Users read a robotic mower's small display through this pane on top of its console. The console has a seat 0.8 mm deep, nearly level. Measured from the console's middle line, and toward the rear from the drive axle, its corners are (±44, −19), (±46, 8), (±57, 40) and (±57, 53) mm, rounded by 3, 6, 6 and 2 mm, with 0.2 mm to spare all round. An opening of 64 × 40 mm lies in the seat, centred 17 mm back. Behind it, at 46 mm, the seat has a round pocket 6 mm wide and 0.6 mm deep. Rain, sun and knocks from fingers or tools reach the pane, and water must not get past it. 10,000 a year.

The pane has to survive knocks and stay clear to read through, which suits polycarbonate. It must be a UV-stabilised grade, as plain polycarbonate yellows in the sun. Its outline has four different corners a side, so it is moulded in a polished tool, which also forms the edge.

It is a plain plate 2.2 mm thick and fills the seat's outline. The lowest 0.9 mm of its edge is nearly upright, and all but 0.1 mm of this sits in the seat. Above it the edge slopes in at 40° from upright, so the 1.4 mm that stands above the console has no step over 0.1 mm to catch a fingernail or hold dirt.

The plate is much larger than the opening, with 16 mm of land in front and behind and at least 12 mm at the sides. It is bonded there all round, which keeps water out without screws. The gate is on the underside, over the seat's pocket, so its stub doesn't lift the plate off the bond. The stub can be seen through the plate, but it lies 9 mm behind the opening, outside the view of the display.

The part in CadQuery (millimetres):

```python
"""Display window."""

import math
import cadquery as cq

SCREEN = [(44, -19, 3), (46, 8, 6), (57, 40, 6), (57, 53, 2)]                        # grey window over the display


def whole(half):
    """A full outline from the corners (x, y, radius) of its left half."""
    return [*half, *((-x, *rest) for x, *rest in reversed(half) if x)]


def outline(corners, z=0.0, grow=0.0):
    """A closed wire through corners (x, y, radius), listed anticlockwise, moved outward by grow."""
    ends = []
    for a, b, c in zip([corners[-1], *corners], corners, [*corners[1:], corners[0]]):
        u = cq.Vector(b[0] - a[0], b[1] - a[1]).normalized()
        v = cq.Vector(c[0] - b[0], c[1] - b[1]).normalized()
        turn = math.atan2(u.cross(v).z, u.dot(v))
        out = (cq.Vector(u.y, -u.x) + cq.Vector(v.y, -v.x)).normalized()
        tip = cq.Vector(b[0], b[1]) + out * (grow / math.cos(turn / 2))
        r = b[2] + math.copysign(1, turn) * grow
        leg = r * math.tan(abs(turn) / 2)
        middle = tip - out * math.copysign(r / math.cos(turn / 2) - r, turn)
        ends.append([(p.x, p.y) for p in (tip - u * leg, middle, tip + v * leg)])
    wire = cq.Workplane("XY", origin=(0, 0, z)).moveTo(*ends[-1][2])
    for start, middle, end in ends:
        wire = wire.lineTo(*start).threePointArc(middle, end)
    return wire.close().val()


def prism(corners, z0, z1, draft=1.0, grow=0.0):
    """An extrusion of an outline from z0, where it has its size, to z1, leaning in by draft degrees."""
    lean = abs(z1 - z0) * math.tan(math.radians(draft))
    return cq.Workplane(obj=cq.Solid.makeLoft([outline(corners, z0, grow), outline(corners, z1, grow - lean)], True))


screen = prism(whole(SCREEN), 0, 0.9, 2).union(prism(whole(SCREEN), 0.9, 2.2, 40, -0.03))

result = screen
```
